- Steadies a drone's whip antenna, so that it doesn't swing and work its socket loose.
- The whip is 9 mm in diameter and 207 mm long, and runs parallel to a landing leg. Its upper end is screwed into a radio; this part sits 123 mm below that end.
- From the leg's axis, the whip's axis is 4 mm inward and 14 mm to the rear.
- The leg is a 12 mm tube. A bar in front of it completes the clamp, with M3 screws 12 mm to each side of the leg's axis.
- At assembly this part slides onto the whip from below. A new whip must be able to turn in it, to be screwed in.
- 915 MHz: no metal round the whip.
- Vibration, sun, brushing crops. 40 a year.

Metal round the whip is ruled out, and a ring joined to a clamp half is easily printed, so this is PA12.

The ring is closed. An open snap hook could lose the whip when a crop brushes it, and the whip goes in lengthways anyway. Its bore is 9.4 mm, so the whip still turns for screwing in but can't swing by more than 0.2 mm to a side. Chamfers of 0.4 mm at both ends lead it in. The wall is 2 mm and the ring 10 mm high, like the clamp.

The clamp half is 34 mm long, just enough for 4 mm inserts at ±12 mm beside the 12 mm bore. A boss in its middle runs into the ring, so the two are joined by solid material. The clamp's face stays 0.1 mm behind the leg's middle plane, which lets the screws grip the tube first.

The model, in CadQuery:

```python
"""Whip clip."""

import cadquery as cq

CLEAR = 3.4
INSERT_D = 4
LEAD_IN = 0.4
LEG_D = 12
CLAMP_GAP = 0.1  # each half of a printed clamp gives so much, then meets the other
WHIP_CLAMP = (212, 34, 12)
CLAMP_H, CLAMP_T = 10, 6.9
RADIO, RADIO_AT = (26, 10, 62), (4.5, 14, 58)
WHIP_D = 9
WHIP_X = -4


def clamp_half(clamp, side, boss):
    """Half a clamp round the leg, on the front (side -1) or the back (1), boss thick in its middle."""
    _, length, screws = clamp
    bar = cq.Workplane("XZ", origin=(0, side * CLAMP_GAP, 0)).slot2D(length, CLAMP_H).extrude(-side * CLAMP_T)
    middle = (
        cq.Workplane("XY", origin=(0, 0, -CLAMP_H / 2))
        .polyline([(-9, side * CLAMP_GAP), (9, side * CLAMP_GAP), (9, side * CLAMP_T), (5, side * boss), (-5, side * boss), (-9, side * CLAMP_T)])
        .close()
        .extrude(CLAMP_H)
    )
    leg = cq.Workplane("XY").circle(LEG_D / 2).extrude(CLAMP_H, both=True)
    screw_holes = (
        cq.Workplane("XZ")
        .pushPoints([(-screws, 0), (screws, 0)])
        .circle((CLEAR if side < 0 else INSERT_D) / 2)
        .extrude(2 * CLAMP_T, both=True)
    )
    return bar.union(middle).cut(leg).cut(screw_holes)


RADIO_BACK = RADIO_AT[1] - RADIO[1] / 2

half = clamp_half(WHIP_CLAMP, 1, RADIO_BACK)
whip = cq.Workplane("XY", origin=(WHIP_X, RADIO_AT[1], 0))
clip = (
    half
    .union(whip.circle(WHIP_D / 2 + 2.2).extrude(CLAMP_H / 2, both=True))
    .cut(whip.circle(WHIP_D / 2 + 0.2).extrude(CLAMP_H, both=True))
)
clip = (
    clip.edges()
    .filter(lambda e: e.geomType() == "CIRCLE" and abs(e.radius() - WHIP_D / 2 - 0.2) < 0.01)
    .chamfer(LEAD_IN)
)

result = clip
```
